Each track of a 200 kg carrier is driven by a toothed plate of 15 mm wear steel. The hub joins that plate to its shaft. Distances are from the hub's inner face, which rests on shims 35 mm across.

- The shaft is 25 mm, with an 8 x 7 mm round-ended key, 32 mm long, lying from 5 to 37 mm.
- A washer and an M20 nut clamp the hub from outside, at 42 mm.
- The plate must lie from 19.5 to 34.5 mm. Its centre hole will be cut to suit; it is solid out to 94 mm diameter.
- Peak torque is 150 N m, in both directions.
- The track's guide horns pass 68 mm from the axis.
- The plate must run true.
- Mud and water. 400 a year.

Torque enters through the key. At 150 N m its side force is 150 / 0.0125 = 12 kN. On the 24 mm of straight key, about 3 mm deep in the hub, that presses with 167 MPa, roughly half the yield of S355, which also welds well.

The hub is turned from bar, 42 mm long. A 60 mm spigot runs 34.5 mm from the inner face and carries the plate, which slides on until it meets a 74 mm collar. The collar sets the plate's position, and leaves 10 mm of solid plate outside it for the weld.

Weld shrinkage would close and tilt a finished bore. So the hub is first bored with stock left in it, and bored to 25 H7 after welding. The keyway is then broached through the full length, 8 mm wide.

The model, in build123d:

```python
"""Sprocket hub. Z runs outward from the hub's inner face. Its H7 bore and its keyway are cut in the welded sprocket."""

from build123d import *

BASE = (Align.CENTER, Align.CENTER, Align.MIN)
THICK_T = 15
TRACK_Y = 283
BOSS_D, BOSS_SPIGOT, BOSS_IN, BOSS_OUT = 74, 60, 256, 298
SHAFT_D = 25
KEY_W = 8
HUB_KEYWAY = 15.8

length, step = BOSS_OUT - BOSS_IN, TRACK_Y + THICK_T / 2 - BOSS_IN
with BuildPart() as hub:
    Cylinder(BOSS_SPIGOT / 2, step, align=BASE)
    with Locations((0, 0, step)):
        Cylinder(BOSS_D / 2, length - step, align=BASE)
    Hole(SHAFT_D / 2)
    ends = hub.edges().filter_by(GeomType.CIRCLE).group_by(Axis.Z)
    chamfer(ends[0] + ends[-1], 1)
    Box(HUB_KEYWAY, KEY_W, length, align=(Align.MIN, Align.CENTER, Align.MIN), mode=Mode.SUBTRACT)

result = hub.part
```
